- Hand control of a gas shut-off valve, turned in gloves with up to 2.5 N m.
- Datum: end face of the valve's branch, 22 mm across; heights measured outward with the valve shut.
- A hexagon gland, 17 mm across flats, stands on that face to 3 mm.
- The spindle is 8 mm round up to 6 mm, then a 5 mm square up to 13.5, then an M4 thread from 15.5 to 20.
- Knob and spindle move outward 2.5 mm in 2.5 turns.
- It must come off for service.
- Workshop and site use, rain; it should look right on a brass product.
- 10,000 a year.

At 10,000 a year a die-cast zinc knob, chrome plated, gives grip, hub and square hole in one shot.

The body is 28.5 mm across with twelve ridges 1 mm proud, so 2.5 N m is about 164 N at the fingers. The ridges run along the axis and taper slightly, and leave the die without slides.

I core it from below to a 2 mm wall. The skirt comes down to 0.5 mm above the branch and hides the gland. A 10 mm hub rests on the spindle's shoulder at 6 mm. Its square hole is 5.35 mm at the mouth and, with 1.1° of draft, closes to about 5.04 mm at its end, so it slips on easily and still has little play. Above it a 2.5 mm roof with a 4.3 mm hole lets an M4 nut clamp the knob.

CAD program (CadQuery, mm):

```python
"""Knob. From the end of the branch, like the spindle."""

import cadquery as cq

KNOB_M = (4, 0.7)
SQUARE, SQUARE_AT, SQUARE_L = 5, 6, 7.5
KNOB_D, KNOB_AT, KNOB_TOP, KNOB_CROWN_D, KNOB_WALL, KNOB_HUB_D = 28.5, 0.5, 16.5, 26, 2, 10
GRIPS, GRIP_W, GRIP_H, GRIP_L = 12, 2.6, 1, 12


def half(*corners):
    """A half section to revolve about z, from corners (r, z) or (r, z, fillet)."""
    points = [c[:2] for c in corners]
    section = cq.Sketch().polygon(points + points[:1])
    for r, z, radius in (c for c in corners if len(c) == 3):
        section = section.reset().vertices(cq.selectors.NearestToPointSelector((r, z, 0))).fillet(radius)
    return section.reset()


def turned(*corners):
    return cq.Workplane("XZ").placeSketch(half(*corners)).revolve(360, (0, 0, 0), (0, 1, 0))


r, crown, shoulder, under = KNOB_D / 2, KNOB_CROWN_D / 2, KNOB_TOP - 2, KNOB_TOP - KNOB_WALL - 0.5
knob = turned((0, SQUARE_AT), (KNOB_HUB_D / 2, SQUARE_AT), (KNOB_HUB_D / 2 + 0.3, under, 0.8), (r - KNOB_WALL - 0.4, under, 0.8), (r - KNOB_WALL, KNOB_AT),
              (r, KNOB_AT), (r - 0.25, shoulder, 0.6), (crown + 0.1, shoulder), (crown, KNOB_TOP, 0.6), (0, KNOB_TOP))
grip = turned((0, 0), (GRIP_W / 2, 0), (GRIP_W / 2 - 0.2, GRIP_L, 1), (0, GRIP_L))
grips = (
    cq.Workplane("XY", origin=(0, 0, KNOB_AT))
    .polarArray(r + GRIP_H - GRIP_W / 2, 0, 360, GRIPS)
    .eachpoint(lambda loc: grip.val().moved(loc), True)
)
socket = (
    cq.Workplane("XY", origin=(0, 0, SQUARE_AT))
    .rect(SQUARE + 0.35, SQUARE + 0.35)
    .extrude(SQUARE_L + 0.5, taper=1.1)
)
screw_hole = cq.Workplane("XY").circle(KNOB_M[0] / 2 + 0.15).extrude(KNOB_TOP + 1)

result = knob.union(grips).cut(socket).cut(screw_hole)
```
